Oil that leaks from a travel gearbox must not fall into a paint line's baths. This part catches it and holds at least one litre. Seen from the output axis, the gearbox reaches 72 mm down, and 112 mm to one side and 72 mm to the other; on the opposite side of the machine these two are swapped. More than 58 mm below the axis, its case stands back 7 mm from the inner mounting face. Its shaft hardware ends 161 mm out from the inner mounting face. An upright plate in that face offers two M6 threads, 80 mm apart and 85 mm below the axis, and ends 100 mm below it. The plate is 8 mm thick, lies on the wheel's side of that face, and has a 60 mm hole round the gearbox's inner shaft seal. The air is wet and corrosive; 24 pieces a year.

A folded tray of 1.5 mm stainless 304 resists the damp without paint and needs no tooling. It is 180 mm deep from the mounting face, past the shaft hardware, and 240 mm wide. Being symmetrical, it covers the 112 mm side of the gearbox on either side of the machine, so one part serves both.

Three walls are 30 mm high. The inside then holds about 177 × 237 × 28.5 mm, or 1.2 litres.

The fourth wall rises to 80 mm and is also the bracket. It lies against the upright plate and has two 6.6 mm holes, 65 mm above the pan's underside. They are well above the 30 mm rim, so oil cannot leave by them. The corners are welded tight after folding.

A plain pan would miss oil from the inner shaft seal. This runs out through the plate's hole and down its far side, and drips up to 8 mm behind the mounting face. A gutter of the same sheet with closed ends, 160 mm long, 30 mm wide and 26 mm high, catches it. It is welded tight to the back of the fourth wall, 4 mm above the pan's underside, where the wall is flat above its bend. Its rim is level with the pan's 30 mm rim and lies 20 mm below the plate. Two 10 mm holes through the wall, 11 mm above the underside, drain it into the pan; a full pan backs up into the gutter, but no higher than both rims.

The part in build123d (millimetres):

```python
"""Travel pan.

The origin is in the middle of the underside, 150 mm below the gearbox's output axis; the mounting face is at x = -90, and +x points outward.
TRAVEL_PAN_Z and the heights in TRAVEL_PAN_SCREWS count from the output axis.
"""

from collections import namedtuple
from build123d import *

Fold = namedtuple("Fold", "l w walls t r")  # walls: their heights at +x, +y, -x, -y
X, Y, Z = Vector(1, 0, 0), Vector(0, 1, 0), Vector(0, 0, 1)
CLEAR = {3: 3.2, 4: 4.5, 5: 5.5, 6: 6.6, 8: 9, 10: 11, 12: 13.5, 14: 16, 16: 17.5, 20: 22}
CORNER_GAP = 0.2
TRAVEL_PAN, TRAVEL_PAN_Z, TRAVEL_PAN_SCREWS = Fold(180, 240, (30, 30, 80, 30), 1.5, 1.5), -150, [(-40, -85), (40, -85)]
GUTTER, GUTTER_Z = Fold(30, 160, (0, 26, 26, 26), 1.5, 1.5), 4  # welded behind the mounting face, just above the pan's bend
DRAIN_D, DRAINS = 10, [(-60, 11), (60, 11)]  # from the gutter into the pan; heights count from the underside


def on(origin, z_dir=Z, x_dir=None):
    """A place by its origin and axes."""
    return Location(Plane(Vector(origin), x_dir=x_dir, z_dir=z_dir))


def fold_floor(fold):
    """How far the flat floor of a folded sheet reaches toward +x, +y, -x and -y."""
    return [size / 2 - (fold.t + fold.r if wall else 0) for size, wall in zip((fold.l, fold.w) * 2, fold.walls)]


def folded(fold):
    """A sheet on z = 0 with its walls bent up."""
    reach = fold_floor(fold)
    with BuildPart() as part:
        with Locations((-reach[2], -reach[3])):
            Box(reach[0] + reach[2], reach[1] + reach[3], fold.t, align=Align.MIN)
        for side, wall in enumerate(fold.walls):
            if wall:
                out, along = X.rotate(Axis.Z, 90 * side), Y.rotate(Axis.Z, 90 * side)
                start = Plane(out * reach[side] + along * reach[(side + 1) % 4] + Z * (fold.t + fold.r), x_dir=out, z_dir=-along)
                length = reach[(side + 1) % 4] + reach[side - 1]
                with BuildSketch(start):
                    Circle(fold.r + fold.t)
                    Circle(fold.r, mode=Mode.SUBTRACT)
                    Rectangle(wall, wall, align=(Align.MIN, Align.MAX), mode=Mode.INTERSECT)
                extrude(amount=length)
                # A pan's corners and their reliefs are welded tight; the beads are left off
                laps = [fold.r - CORNER_GAP if fold.walls[(side + turn) % 4] else 0 for turn in (1, -1)]
                with BuildSketch(start.offset(-laps[0])):
                    with Locations((fold.r, 0)):
                        Rectangle(fold.t, wall - fold.t - fold.r, align=Align.MIN)
                extrude(amount=length + sum(laps))
    return part.part


with BuildPart() as part:
    add(folded(TRAVEL_PAN))
    with Locations(*[on((-TRAVEL_PAN.l / 2, y, z - TRAVEL_PAN_Z), X) for y, z in TRAVEL_PAN_SCREWS]):
        Hole(CLEAR[6] / 2, 5)
    with Locations(*[on((-TRAVEL_PAN.l / 2, y, z), X) for y, z in DRAINS]):
        Hole(DRAIN_D / 2, 5)
    add(Pos(-(TRAVEL_PAN.l + GUTTER.l) / 2, 0, GUTTER_Z) * folded(GUTTER))

result = part.part
```
